The lift motor of a drone dock stands in the electrics bay, but its belt leaves through a notch in the bay's front wall, and damp air comes in there. Enclose motor and notch.

Datum: floor, the wall's rear face, and the motor's centre line. The notch is 124 mm wide and 50 mm high. On both sides of it the wall's foot, 1.2 mm thick, lies on the floor and reaches 11 mm behind the wall. The motor rises to 141 mm. Its plate is 90 mm wide and, at the end of its adjustment, reaches 130 mm behind the wall. One 7 mm lead goes up and out 111 mm behind the wall, through a grommet made for a 14 mm hole in 1.2 mm sheet.

Seal to floor and wall with 4 mm foam, squeezed by about a third. Hanging leads begin 138 mm behind the wall; another lead crosses at 165 mm height. It must come off for service: the wall has four M4 nuts for it, 77 mm to either side of the centre line, 46 and 136 mm above the floor. One per dock, 60 a year.

What's needed is a box open at the front and below. Folded sheet would leave corner joints to seal, so it's printed in one piece in ASA.

Inside it is 130 mm wide, which clears the notch by 3 mm a side. It reaches 131.8 mm back, just past the plate, and 148 mm up, 7 mm over the motor. Walls are 1.6 mm. The two upright rear corners are rounded by 3.2 mm outside; sharp inside, they would be only 0.9 mm thick, so they are rounded inside by 1.6 mm and keep the full 1.6 mm. The top is 1.2 mm, because the grommet grips that thickness.

A 2 mm flange on each side has two 4.5 mm screw holes. Behind the flanges, ribs 2.7 mm deep bear on the wall: they stop the screws from crushing the foam, and leave it at 2.7 of 4 mm. The lower edge ends 2.7 mm above the floor for the same squeeze. Over the wall's foot that height would leave only 1.5 mm, which squeezes 4 mm foam by 63% instead of a third. So the edge is 1.2 mm higher there, from the wall to 11 mm behind it: the foam stays 4 mm thick all round, and is left at 2.7 mm over the foot too.

It prints standing on its top, so the cavity needs no support.

CAD program (CadQuery, mm):

```python
"""Lift hood, where it sits in the dock: the floor is z = 54, the rear face of the wall (the bulkhead) is y = 309.2, and the motor's centre line is x = 0."""

import cadquery as cq

LINING = 1.2
LIFT_POST_Y = 293
FLOOR_Z = 54
BULKHEAD_Y = LIFT_POST_Y + 15
BAY_BACK = BULKHEAD_Y + LINING
HOOD = (65, 441, 202)
HOOD_WALL = 1.6
HOOD_GAP = 2.7
FOOT_REACH = 11  # the bulkhead's foot, one LINING thick, lies on the floor this far behind it
HOOD_SCREWS, HOOD_LEAD_Y = [(side * 77, z) for side in (1, -1) for z in (100, 190)], 420
GROMMETS = {10: ("Grommet", 20.5), 7: ("Motor lead grommet", 14), 4: ("Camera lead grommet", 9), 3: ("Switch lead grommet", 9)}  # by lead: piece and hole
CLEAR = {3: 3.4, 4: 4.5, 5: 5.5, 6: 6.6}

(half, back, top), wall = HOOD, HOOD_WALL
front, low, (x, _) = BAY_BACK + HOOD_GAP, FLOOR_Z + HOOD_GAP, HOOD_SCREWS[0]
height = top + LINING - low

hood = (
    cq.Workplane("XY", origin=(0, front, low))
    .box(2 * (half + wall), back + wall - front, height, centered=(True, False, False))
    .edges("|Z and >Y")
    .fillet(2 * wall)
)
cavity = (
    cq.Workplane("XY", origin=(0, front, low))
    .box(2 * half, back - front, top - low, centered=(True, False, False))
    .edges("|Z and >Y")
    .fillet(wall)  # the cavity's rear corners, so that the wall keeps its thickness
)
hood = hood.cut(cavity)

# the flanges' ribs bear on the bulkhead, and set the foam's squeeze
flange = (
    cq.Workplane("XY", origin=(0, 0, low))
    .polyline([
        (half, front),
        (x - 6, front),
        (x - 6, BAY_BACK),
        (x + 6, BAY_BACK),
        (x + 6, front + 2),
        (half, front + 2),
    ])
    .close()
    .extrude(height)
)
hood = hood.union(flange).union(flange.mirror("YZ"))

# over the bulkhead's foot, for the same squeeze
foot = cq.Workplane("XY", origin=(0, BAY_BACK, low)).box(
    2 * (x + 6), FOOT_REACH, LINING, centered=(True, False, False)
)
screws = (
    cq.Workplane("XZ", origin=(0, BAY_BACK, 0))
    .pushPoints(HOOD_SCREWS)
    .circle(CLEAR[4] / 2)
    .extrude(-(HOOD_GAP + 2))
)
lead = (
    cq.Workplane("XY", origin=(0, HOOD_LEAD_Y, top))
    .circle(GROMMETS[7][1] / 2)
    .extrude(LINING)
)

result = hood.cut(foot).cut(screws).cut(lead)
```
